Link between a robot's shoulder and elbow, 300 a year. Datum: shoulder axis; z toward the elbow, x forward. Both reducer output faces lie in one plane, on the same side of the link.

- Shoulder, z = 0: hub 140 mm, sixteen M10 on 108 mm, peak 1,960 N·m.
- Elbow, z = 614: hub 110 mm, sixteen M8 on 84 mm, peak 1,029 N·m.
- Each hub has a 6 mm dowel at 33 mm radius and an open greased centre that needs sealing and a vent.
- Stop pins strike the link at x = −38, z = 116 (34 kN) and x = −33, z = 518 (19 kN). They come from the reducers' side, end at least 18 mm short of the hub plane and are made to be struck between there and 32 mm short of it.

Two cable trunks, 12.5 and 11 mm, must run protected along the link's middle. A 16 mm cable and two 8 mm lines are clipped outside. An earth lead takes an M6 screw. At each joint's zero a gauge key passes a 4 mm notch in the link and one in its neighbour, on the line from the joint's axis through the strike point. The shoulder lifts the link's weight, so keep it light.

Light, hollow and closed points to a cored sand casting in A356-T6; 300 a year doesn't need a metal mould. From z = 155 to 482 the walls are 7 to 8 mm. Between there and the hubs' screw pockets the link is solid and about 60 mm thick, under the stop lugs too. These two blocks weigh nearly 4 kg, and the foundry must chill and feed them, or shrinkage will weaken the lugs' roots. Near the upper opening the section is about 142 by 65 mm, and 1,960 N·m gives roughly 20 MPa.

Two openings, 44 by 82 mm at the wall, let the trunks in and out and also carry the core. A rib outside takes the clips.

Each hub has a 4 mm deep pilot for centring. The dowel enters a slot 2 mm longer than wide, so it sets only the angle. Under the screws 25 mm of metal is left, with a machined seat for a steel ring: bare M10 heads would crush aluminium. An O-ring seat and a threaded vent close each centre. Both hub faces are milled in one set-up, which keeps the axes parallel.

The stop lugs are solid, with 12 mm blends. At 34 kN the root of 37 by 43 mm sees about 110 MPa; the alloy yields at 165.

The model, in CadQuery:

```python
"""Lower arm. The shoulder axis is the y axis, and the hub plane lies at y = -90, with the reducers on its +y side."""

import math
import cadquery as cq


def polar(radius, angle, centre=(0, 0)):
    return centre[0] + radius * math.cos(math.radians(angle)), centre[1] + radius * math.sin(math.radians(angle))


PITCH = {6: 1, 8: 1.25}
CLEAR = {8: 9, 10: 11}
RUN_OUT = 2.5  # pitches of drilled hole under a blind thread
LEAD_IN = 0.5
DRAFT = 1.5
STOCK = 2.5  # on cast faces that are machined
DOWEL_FLOAT = 2  # beside a pilot or another dowel, a dowel sets only the angle: it enters a radial slot that is so much longer than wide
MARK_WIDTH = 4
ARM_LENGTH = 614
J2_REDUCER = {"hub": 140, "hub_circle": 108, "hub_count": 16, "hub_screw": 10}
J3_REDUCER = {"hub": 110, "hub_circle": 84, "hub_count": 16, "hub_screw": 8}
O_RING_CORD = 2
O_RING_GROOVE = (1.5, 2.7)
HUB_O_RING = 50
SMALL_BOSS = 18
J2_STOP_R, J2_LUG_ANGLE, LUG, LUG_Y, LUG_BLEND = 122, 108, (36, 42), -58, 12
ARM_PARTING, ARM_WALL = -120, 7
ARM_ROWS = [(*row, (6, 5), ARM_PARTING) for row in (
    (-94, -94, 94, -138, -92), (15, -96, 90, -142, -92), (110, -106, 60, -158, -95), (190, -114, 38, -172, -101), (285, -117, 28, -178, -104),
    (380, -111, 29, -174, -103), (455, -102, 38, -162, -98), (525, -91, 57, -148, -93), (600, -80, 78, -138, -92), (693, -79, 79, -138, -92))]
ARM_ROOM_ROWS = [(155, -111, 46, -167, -99, *ARM_ROWS[0][5:]), *ARM_ROWS[3:7], (482, -98, 44, -157, -96, *ARM_ROWS[0][5:])]
ARM_PLANE = cq.Plane((0, 0, 0), (0, 0, 1), (0, 1, 0))
CARRIER_Y, ARM_FACE, ARM_POCKET_Y, ARM_FLOOR, ARM_OUTSIDE = -90, -86, -115, -121, -160
ARM_HUBS = [(0, J2_REDUCER, 166, 140), (ARM_LENGTH, J3_REDUCER, 136, 113)]  # z, reducer, boss, screw pocket
HUB_BORE_DEPTH = 12
RING_EDGE = 5
HUB_DOWEL_ANGLE = 180 / J2_REDUCER["hub_count"]
HUB_DOWEL_R, HUB_DOWEL_D, HUB_DOWEL_DEPTH = 33, 6.02, 9
J3_STOP_R, J3_LUG_ANGLE = 102, 251
ARM_LUGS = [(polar(J2_STOP_R, J2_LUG_ANGLE), J2_LUG_ANGLE), (polar(J3_STOP_R, J3_LUG_ANGLE, (0, ARM_LENGTH)), J3_LUG_ANGLE)]
ARM_WINDOWS, ARM_WINDOW = [(-26, 180), (-26, 450)], (84, 46)  # harness ways
CLIP_Y, CLIP_PAD, CLIP_PAD_AT, CLIP_PITCH = -193, (14, 256, 5), (-68, 308), 90  # a rib that the vises grip too
CLIP_TAPS = [(CLIP_PAD_AT[0], CLIP_PAD_AT[1] + k * CLIP_PITCH / 2) for k in (-1, 1)]
ARM_EARTH_TAP = [(CLIP_PAD_AT[0], 420)]
TRUNK_Y, TRUNK_TAPS = -176, [(-49, 100), (-49, 520)]


def looking(start, end, at, angle=0):
    """The workplane at one y that looks towards another, centred on an (x, z) spot."""
    x, z = polar(1, angle)
    return cq.Workplane(cq.Plane((at[0], start, at[1]), (x, 0, z), (0, math.copysign(1, end - start), 0)))


def disc(d, at, start, end, taper=0):
    """A round boss from one y to another, narrowing by the taper."""
    return looking(start, end, at).circle(d / 2).extrude(abs(end - start), taper=taper)


def pad(width, height, radius, at, start, end, taper, angle=0):
    """A rounded rectangular boss from one y to another, narrowing by the taper."""
    outline = cq.Sketch().rect(width, height).vertices().fillet(radius)
    return looking(start, end, at, angle).placeSketch(outline).extrude(abs(end - start), taper=taper)


def holes(d, spots, start, end):
    """Drills at (x, z) spots from one y to another."""
    return cq.Workplane("XZ", origin=(0, start, 0)).pushPoints(spots).circle(d / 2).extrude(start - end)


def tapped(body, d, spots, y, depth):
    """Blind threads that go in along +y, with their tap drill."""
    drill = round(d - PITCH[d], 1)
    return body.cut(holes(d, spots, y, y + depth)).cut(holes(drill, spots, y, y + depth + RUN_OUT * PITCH[d]))


def bored(z, steps):
    """Stepped bores, each step with a lead-in."""
    profile, top = [(0, 0)], 0
    for d, depth in steps:
        profile += [(d / 2 + LEAD_IN, -top), (d / 2, -top - LEAD_IN), (d / 2, -depth)]
        top = depth
    profile.append((0, -top))
    return cq.Workplane("XY", origin=(0, ARM_FACE, z)).polyline(profile).close().revolve(360, (0, 0, 0), (0, 1, 0))


def section(x, y0, y1, z0, z1, n, mid, slope):
    """The outline across X at x: y0 to y1 wide at height mid, z0 to z1 high; n is its fullness above and below, slope its draft."""
    y, half, edges = (y0 + y1) / 2, (y1 - y0) / 2, []
    for high, power in zip((z1 - mid, z0 - mid), n):
        lean = min(slope * abs(high), 0.6 * half)
        turns = [k * math.pi / 400 for k in range(401)]
        rise = [abs(math.sin(t)) ** (2 / power) if 0 < k < 400 else 0 for k, t in enumerate(turns)]
        fine = [cq.Vector(x, y + (half - lean * r) * math.copysign(abs(math.cos(t)) ** (2 / power), math.cos(t)), mid + high * r) for t, r in zip(turns, rise)]
        run = [0]
        for a, b in zip(fine, fine[1:]):
            run.append(run[-1] + (b - a).Length)
        points = [fine[0]]
        for k in range(1, 12):
            s = run[-1] * k / 12
            i = sum(r <= s for r in run) - 1
            points.append(fine[i] + (fine[i + 1] - fine[i]) * ((s - run[i]) / (run[i + 1] - run[i])))
        points.append(fine[-1])
        ways = [cq.Vector(0, -lean, way * high).normalized() * (run[-1] / 12) for way in (1, -1)]
        edges.append(cq.Edge.makeSpline(points, tangents=ways, parameters=[float(k) for k in range(13)], scale=False))
    return cq.Wire.assembleEdges(edges)


def barrel_end(row, depth):
    """Rows that close a link round its joint."""
    x, y0, y1, z0, z1, n, mid = row
    y, rows = (y0 + y1) / 2, []
    for f in (0.12, 0.2, 0.3, 0.4, 0.5, 0.6, 0.7, 0.8, 0.87, 0.93, 0.97, 0.99, 1):
        fz = 1 - (1 - f) ** 4 * 1.3
        rows.append((x + depth * (1 - math.sqrt(1 - f * f)), y + (y0 - y) * f, y + (y1 - y) * f, mid + (z0 - mid) * fz, mid + (z1 - mid) * fz, n, mid))
    return rows


def even(rows, count):
    """Rows at even steps, on curves that pass through the given ones and never overshoot them."""
    table = [(*r[:5], *r[5], r[6]) for r in rows]
    steps = [math.hypot(b[0] - a[0], max(abs(v - u) for u, v in zip(a[1:5], b[1:5]))) for a, b in zip(table, table[1:])]
    rates = [[(v - u) / h for u, v in zip(a, b)] for a, b, h in zip(table, table[1:], steps)]
    slopes = [rates[0], *([2 * p * q / (p + q) if p * q > 0 else 0 for p, q in zip(a, b)] for a, b in zip(rates, rates[1:])), rates[-1]]
    result = []
    for i in range(count):
        s, k = i * sum(steps) / (count - 1), 0
        while k < len(steps) - 1 and s > steps[k]:
            s, k = s - steps[k], k + 1
        t, h = s / steps[k], steps[k]
        r = [(1 + 2 * t) * (1 - t) ** 2 * a + t * (1 - t) ** 2 * h * p + t * t * (3 - 2 * t) * b + t * t * (t - 1) * h * q for a, b, p, q in zip(table[k], table[k + 1], slopes[k], slopes[k + 1])]
        result.append((*r[:5], (r[5], r[6]), r[7]))
    return result


def lofted(rows, at, count):
    """A smooth, drafted solid through rows of sections."""
    rows = even(rows, count)
    near = [(rows[max(k - 1, 0)], rows[min(k + 1, count - 1)]) for k in range(count)]
    steep = [min(math.hypot(1, max(abs(b[1] - a[1]), abs(b[2] - a[2])) / (b[0] - a[0])), 4) for a, b in near]
    wires = [section(*r, math.tan(math.radians(2 * DRAFT)) * s).moved(cq.Location(at)) for r, s in zip(rows, steep)]
    return cq.Workplane(obj=cq.Solid.makeLoft(wires))


def arm_skin():
    first, *waist, last = ARM_ROWS
    skin = lofted([*barrel_end(first, first[2]), *waist, *barrel_end(last, -last[2])[::-1]], ARM_PLANE, 40)
    for z, reducer, boss, pocket in ARM_HUBS:
        skin = skin.union(disc(boss, (0, z), ARM_PARTING + 4, ARM_FACE + STOCK, 3))
        skin = skin.cut(disc(pocket, (0, z), ARM_OUTSIDE, ARM_FLOOR, 2).faces(">Y").edges().fillet(3))
    for (x, z), angle in ARM_LUGS:
        skin = skin.union(pad(LUG[0] + 3, LUG[1] + 3, 7, (x, z), ARM_PARTING + 4, LUG_Y + STOCK, 2, angle))
        # the line where the lug meets the casting
        foot = cq.selectors.BoxSelector((x - 35, -110, z - 35), (x + 35, -75, z + 35), boundingbox=True)
        skin = skin.edges(foot).fillet(LUG_BLEND)
    skin = skin.union(pad(*CLIP_PAD, CLIP_PAD_AT, CLIP_Y + 32, CLIP_Y, 1.2))
    for at in TRUNK_TAPS:
        skin = skin.union(disc(SMALL_BOSS + 2, at, ARM_PARTING - 20, TRUNK_Y, 3))
    return skin


def arm_room():
    rows = [(x, back + ARM_WALL + 1, front - ARM_WALL - 1, outer + ARM_WALL, inner - ARM_WALL, n, mid - 2) for x, back, front, outer, inner, n, mid in ARM_ROOM_ROWS]
    room = lofted(rows, ARM_PLANE, 16)
    for at in ARM_WINDOWS:
        room = room.union(pad(ARM_WINDOW[1], ARM_WINDOW[0], 20, at, ARM_PARTING - 10, CLIP_Y - 20, DRAFT))
    return room


arm = arm_skin().cut(arm_room())
arm = arm.cut(cq.Workplane("XZ", origin=(0, LUG_Y, ARM_LENGTH / 2)).rect(400, 1000).extrude(-20))

for z, reducer, boss, pocket in ARM_HUBS:
    # Takes the stock off the round face
    arm = arm.cut(disc(boss, (0, z), ARM_FACE, ARM_FACE + 3 * STOCK))

    # clamp ring seat
    clear = CLEAR[reducer["hub_screw"]]
    bore, outside = [reducer["hub_circle"] + k * (clear + 2 * RING_EDGE + 1) for k in (-1, 1)]
    arm = arm.cut(
        cq.Workplane("XZ", origin=(0, ARM_POCKET_Y, z))
        .circle(outside / 2).circle(bore / 2)
        .extrude(ARM_POCKET_Y - ARM_FLOOR + STOCK)
    )

    pilot = ARM_FACE - CARRIER_Y
    arm = arm.cut(bored(z, [(reducer["hub"], pilot), (HUB_O_RING + 2 * O_RING_CORD, pilot + O_RING_GROOVE[0]), (30, HUB_BORE_DEPTH)]))

    arm = arm.cut(
        cq.Workplane("XZ", origin=(0, CARRIER_Y, z))
        .polarArray(reducer["hub_circle"] / 2, 0, 360, reducer["hub_count"])
        .circle(clear / 2)
        .extrude(CARRIER_Y - ARM_POCKET_Y)
    )

    # grease vents: a short thread with its tap drill carried through
    arm = arm.cut(holes(8, [(0, z)], ARM_FLOOR, ARM_FLOOR + 1.5 * 8))
    arm = arm.cut(holes(round(8 - PITCH[8], 1), [(0, z)], ARM_FLOOR, ARM_FACE - HUB_BORE_DEPTH))

    # Slots for dowels
    dowel_at = polar(HUB_DOWEL_R, -HUB_DOWEL_ANGLE, (0, z))
    arm = arm.cut(
        looking(CARRIER_Y, CARRIER_Y - HUB_DOWEL_DEPTH, dowel_at, -HUB_DOWEL_ANGLE)
        .slot2D(DOWEL_FLOAT + HUB_DOWEL_D, HUB_DOWEL_D)
        .extrude(HUB_DOWEL_DEPTH)
    )

arm = tapped(arm, 6, CLIP_TAPS, CLIP_Y, 9.5)
arm = tapped(arm, 6, TRUNK_TAPS, TRUNK_Y, 10)
arm = tapped(arm, 6, ARM_EARTH_TAP, CLIP_Y, 10)
arm = arm.cut(holes(6, [at for at, angle in ARM_LUGS], LUG_Y, LUG_Y - 10))

# Zero marks: radial slots that are open at a rim
for at, angle in ARM_LUGS:
    arm = arm.cut(looking(LUG_Y, LUG_Y - 6, at, angle).slot2D(LUG[0] + 8 + MARK_WIDTH, MARK_WIDTH).extrude(6))

result = arm
```
